A connector box behind a robot's base needs its top closed. The box is hosed down, so the joint must be tight all round. Sixty a year.

- The box's shell is 3 mm mild steel, folded, with inside corners of 3 mm radius.
- Inside it measures 254 mm across and 124 mm from the front wall to the rear frame.
- The side walls' top edge is stepped: high for the first 92 mm from the front wall's inner face, then 38 mm lower to the rear.
- The top should end level with those edges, with no trough where water can stand.
- It carries nothing but its own weight and an occasional hand or boot.

One sheet with two bends follows the step: a 91.5 mm shelf, a 38 mm drop and a 31.5 mm shelf. Two flat plates and a riser would add two more seams across the box, and each of them could leak.

I use 3 mm mild steel like the walls, so both sides of the weld heat alike. The sheet is laser-cut and lies between the side walls, level with their edges. The seam then runs along the top, where the welder can reach it and water runs off. The opening measures 254 x 124 mm, and a roof of exactly that size would be kept from dropping in by the smallest folding error. So the roof is 0.5 mm short at each of its four edges: it measures 253 x 123 mm, and the weld fills the gap. The four corners have a 3 mm radius to fit the shell's bends, and the sheet is folded at an inside radius of 3 mm. Powder coating follows after welding and covers the seams as well.

The model, in FreeCAD:

```python
"""Box roof, in its place on the robot: x = 0 is the upright axis that the robot turns on, z = 0 the underside of its base, and the front wall's inner face is at x = 369."""

import math
import FreeCAD as App
import Part
from FreeCAD import Vector

BOX_HALF = 130
BOX_FRONT = 366
BOX_STEP = 461
BOX_BACK = 496
BOX_HIGH = 300
BOX_TOP = 338
BOX_SHEET = 3
BOX_BEND = 3
ROOF_GAP = 0.5   # at each edge, so that the roof drops into the folded shell; the weld fills it


def contour(nodes, y):
    """A face inside the nodes (x, z, radius), in the plane at y, with rounded corners."""
    spots = [Vector(n[0], y, n[1]) for n in nodes]
    ends, arcs = [], []
    for k, node in enumerate(nodes):
        spot, r = spots[k], node[2]
        into = (spot - spots[k - 1]).normalize()
        out = (spots[(k + 1) % len(nodes)] - spot).normalize()
        half = into.getAngle(out) / 2
        cut = r * math.tan(half)
        start, end = spot - into * cut, spot + out * cut
        ends.append((start, end))
        if r:
            middle = spot + (out - into).normalize() * (r / math.cos(half) - r)
            arcs.append(Part.Arc(start, middle, end).toShape())
        else:
            arcs.append(None)
    edges = []
    for k, (start, end) in enumerate(ends):
        if arcs[k]:
            edges.append(arcs[k])
        edges.append(Part.LineSegment(end, ends[(k + 1) % len(ends)][0]).toShape())
    return Part.Face(Part.Wire(edges))


ROOF_FROM, ROOF_TO, ROOF_HALF = BOX_FRONT + BOX_SHEET + ROOF_GAP, BOX_BACK - BOX_SHEET - ROOF_GAP, BOX_HALF - BOX_SHEET - ROOF_GAP

t, r = BOX_SHEET, BOX_BEND
section = [(ROOF_FROM, BOX_TOP - t, 0), (BOX_STEP - t, BOX_TOP - t, r), (BOX_STEP - t, BOX_HIGH - t, r + t), (ROOF_TO, BOX_HIGH - t, 0), (ROOF_TO, BOX_HIGH, 0), (BOX_STEP, BOX_HIGH, r), (BOX_STEP, BOX_TOP, r + t), (ROOF_FROM, BOX_TOP, 0)]
roof = contour(section, -ROOF_HALF).extrude(Vector(0, 2 * ROOF_HALF, 0))

# the four upright corner edges
corners = [e for e in roof.Edges
           if abs(abs(e.CenterOfMass.y) - ROOF_HALF) < 0.01
           and min(abs(e.CenterOfMass.x - ROOF_FROM), abs(e.CenterOfMass.x - ROOF_TO)) < 0.01]
roof = roof.makeFillet(r, corners)

result = roof
Part.show(result)
```
